A drone's arm, a 25 mm carbon tube, swings sideways for packing on an upright 5.95 mm bush between two plates 34 mm apart, and this part joins tube to bush. Measured from the bush's axis, the tube starts at 6 mm and has a hole for a 3 mm pin in its underside at 14 mm; a thumb screw comes up through the lower plate 46 mm along the arm and 20 mm to the side away from the fold, with a 9 mm spigot standing 4 mm above that plate and an M5 thread above it for a lock nut 8 mm across flats. Peak thrust bends the arm upward with 10.6 N m and swings it about the bush with 6.7 N m, two supply leads must pass the bush into the tube, and 6 are needed a year.

One piece must be hinge, tube socket and lock, with a way for leads through the middle. That shape suits nylon powder printing in PA12, and six a year need no tooling.

The socket is 31 mm outside and 25.3 mm inside, which leaves bond play round the tube. Flat pads above and below run between the plates with 0.3 mm of play. The outer pad ends 62 mm from the bush, since a long lever keeps the force on the plates down: 10.6 N m becomes about 171 N. At the bush the nose is cut away over 23 mm of height, so the leads pass on both sides. The two tongues left are over 5 mm thick, and their 6 mm eyes are reamed in line, as is the pin's hole.

The lug takes the spigot in a 9.4 mm bore. The swing puts 6.7/0.050 = 134 N on it, or 3.7 MPa. A hexagon pocket above keeps the lock nut from turning.

CAD program (build123d, mm):

```python
"""Right fold sleeve. Bonded on a folding arm's root and pinned to it. The pivot is the z axis, the arm runs along x and folds toward -y."""

from build123d import *

TUBE_D, TUBE_WALL = 25, 1
ARM_ROOT = 44
LEAD_IN = 0.6
DOWEL_D = 3
DOWEL_FIT = 0.02
BOND = 0.3  # play of a tube that is bonded in sintered nylon
PLATE_T = 2
HUB_GAP = 34
ROOT_CLAMP_X = (52, 92)
PIVOT_R = 38
BUSH_D = 6
SLEEVE_D = 31
SLEEVE_L = 62
SLEEVE_PLAY = 0.3
SLEEVE_PAD = (21, 16)
LOCK_X, LOCK_Y, LOCK_SLOT, LOCK_LUG, LOCK_LUG_H = 46, 20, 5.6, 15, 14  # thumb screw, from the pivot
LOCK_NUT_AF, LOCK_NUT_Z = 8, 8.5  # ISO 7040 M5, above the bottom plate
SPIGOT_D = 9
SPIGOT_L = 6
UP = (Align.CENTER, Align.CENTER, Align.MIN)
DOWN = (Align.CENTER, Align.CENTER, Align.MAX)
CUT = Mode.SUBTRACT


def lead_in(diameter):
    """Cuts the mouth of a bore that runs down from each current place."""
    Cone(diameter / 2, diameter / 2 + LEAD_IN, LEAD_IN, align=DOWN, mode=CUT)


seat, half, (pad, width) = ARM_ROOT - PIVOT_R, HUB_GAP / 2, SLEEVE_PAD
with BuildPart() as sleeve:
    with BuildSketch(Plane.YZ.offset(seat)):
        Circle(SLEEVE_D / 2)
    extrude(amount=SLEEVE_L - seat)
    with BuildSketch(Plane.XY.offset(-half)):  # nose and pads, which run between the plates
        Circle(BUSH_D)
        Polygon((0, -BUSH_D), (seat, -width / 2), (pad, -width / 2), (pad, width / 2), (seat, width / 2), (0, BUSH_D), align=None)
        with Locations((SLEEVE_L - pad / 2, 0)):
            Rectangle(pad, width)
    extrude(amount=HUB_GAP - SLEEVE_PLAY)
    with BuildSketch(Plane.XY.offset(-half)):  # lug for the lock
        with Locations((LOCK_X, LOCK_Y)):
            Circle(LOCK_LUG / 2)
            Rectangle(LOCK_LUG, LOCK_Y, align=(Align.CENTER, Align.MAX))
    extrude(amount=LOCK_LUG_H)
    with BuildSketch(Plane.YZ.offset(seat)):
        Circle((TUBE_D + BOND) / 2)
    extrude(amount=SLEEVE_L, mode=CUT)
    with Locations((seat, 0, 0)):  # way for the leads, on both sides of the bush
        Box(20, SLEEVE_D + 2, TUBE_D - 2 * TUBE_WALL, align=(Align.MAX, Align.CENTER, Align.CENTER), mode=CUT)
    with Locations(Location((SLEEVE_L, 0, 0), (0, 90, 0))):
        lead_in(TUBE_D + BOND)
    Cylinder(BUSH_D / 2, HUB_GAP + 2, mode=CUT)  # reamed
    with Locations(Location((0, 0, -half), (180, 0, 0))):
        lead_in(BUSH_D)
    with Locations((ROOT_CLAMP_X[0] - PIVOT_R, 0, 0)):
        Cylinder((DOWEL_D - DOWEL_FIT) / 2, half, align=DOWN, mode=CUT)  # reamed
    with Locations((LOCK_X, LOCK_Y, -half)):
        Cylinder(LOCK_SLOT / 2, LOCK_LUG_H, align=UP, mode=CUT)
        Cylinder((SPIGOT_D + 0.4) / 2, SPIGOT_L - PLATE_T + 0.5, align=UP, mode=CUT)
    with BuildSketch(Plane.XY.offset(LOCK_NUT_Z - half)), Locations((LOCK_X, LOCK_Y)):
        RegularPolygon((LOCK_NUT_AF + BOND) / 2, 6, major_radius=False)
    extrude(amount=LOCK_LUG_H, mode=CUT)

result = sleeve.part
```
